Every motor drive that leaves the factory must show its type, supply, output and warnings for as long as it is in service.
- It goes on the right side of the plastic housing, in a flat recess 78 × 41 mm with 1.5 mm corner radii, at least 0.4 mm deep.
- The print needs an area of at least 70 × 35 mm.
- It is applied by hand as the last step of assembly, and must not stand proud of the recess or lift at the edges.
- The cabinet air reaches 40 °C and is dusty, and people wipe the housing with a cloth.
- 30,000 are needed a year.

A printed film does this job with no fixing but its own adhesive. I choose polyester, which stands wiping and 40 °C better than paper. At 0.1 mm it lies well below the rim of a 0.4 mm recess, so a cloth passes over the edge without catching it.

The size is 72.5 × 38. That holds the 70 × 35 of print and leaves 1.5 mm along each long side and 5.5 mm in all over the length, enough for a label placed by hand to stay off the recess walls. The corners are rounded to 1.5, since a sharp corner is the first to peel. A plain outline like this is cut with a steel-rule die, which costs little and serves the whole yearly run.

The model, in OpenSCAD:

```openscad
// Rating label.

$fn = 96;

LABEL = [72.5, 38];
LABEL_T = 0.1;
LABEL_R = 1.5;

module rounded_rect(size, r) {
    offset(r) square([size[0] - 2 * r, size[1] - 2 * r], center = true);
}

linear_extrude(LABEL_T) rounded_rect(LABEL, LABEL_R);
```
